- One of two parallel arms that let a balance's hanger move only up and down.
- Datum: pan axis, y rearward, x = 0 mid-plane; mm.
- Hinges are spring strips, 7 wide, at x = ±14.5, bending at y = 10.5 and y = 97.5. Each needs a flat seat starting 1.5 from its bending line and an M2.5 screw 5 from it.
- Load along the arm: about 3 N in use. A knock on the pan puts up to 75 N along or across the upper arm: 50 N, 60 mm above the lower arm, with the arms 40 mm apart. A collar catches the pan after 0.6 mm, and the arm should yield sideways so that the collar acts before the strips buckle.
- Room: 38 wide between posts, 4.5 thick inward from the strips' plane. Screw heads intrude on the lower arm only: two of 5.6 mm at (0, 52) and (0, 76), to 2.6 from that plane, and one of 5 mm at (0, 24.5), right through it.
- Assembly jig: 3 mm pin at (0, 16.5). A driver must pass at (0, 94.5).
- Two per balance: 6,000 a year.

Along its length the arm is lightly stressed: 75 N on 33 mm² at its slimmest is 2.3 MPa. What shapes it is the sideways knock. A full plate 36 mm wide would hardly yield, so the middle is cut out, leaving two rails 5.5 mm wide and 66 mm long. Together they give about 240 N/mm sideways, so 75 N moves the hanger end by 0.31 mm. The same window clears the three screw heads.

The blank is laser-cut from 3 mm 6061-T6, which is light and not magnetic. It is 84 × 36 mm, so each end stops 1.5 mm short of its bending line. Solid ends 9 mm long carry the strip seats, with four tapped M2.5 holes.

A 3 mm hole takes the jig's pin. At the rear an open notch 5 mm wide lets the driver through and takes a second jig pin. Tumbling removes burrs that would keep the strips from lying flat.

The model, in OpenSCAD:

```openscad
// Link. Its slim rails give sideways, so that a knocked pan reaches the housing's collar before a flexure buckles.

$fn = 96;

FLEX_GAP = 1.5;
FLEX_HOLE = 5;
FLEX_X = 14.5;
JIG_HOLE = 3;
LINK_JIG = 16.5;
GUIDE_FRONT = 10.5;
GUIDE_REAR = 97.5;
LINK_T = 3;
LINK_W = 36;
LINK_RAIL = 5.5;
STOP_Y = 94.5;

long = GUIDE_REAR - GUIDE_FRONT - 2 * FLEX_GAP;
middle = (GUIDE_FRONT + GUIDE_REAR) / 2;

module rounded_rect(size, r) {
    offset(r) square([size.x - 2 * r, size.y - 2 * r], center = true);
}

module link_holes() {
    for (x = [-FLEX_X, FLEX_X], y = [GUIDE_FRONT + FLEX_HOLE, GUIDE_REAR - FLEX_HOLE])
        translate([x, y]) circle(d = 2.5);
}

module window() {
    translate([0, middle]) rounded_rect([LINK_W - 2 * LINK_RAIL, long - 18], 4);
}

module slot(length, d) {
    hull()
        for (y = [-1, 1] * (length - d) / 2)
            translate([0, y]) circle(d = d);
}

module link() {
    linear_extrude(LINK_T)
        difference() {
            translate([0, middle]) rounded_rect([LINK_W, long], 1);
            window();
            translate([0, LINK_JIG]) circle(d = JIG_HOLE);
            translate([0, STOP_Y + 3]) slot(11, 5); // takes the jig's second pin, and lets a driver at the stop screw
            link_holes();
        }
}

link();
```
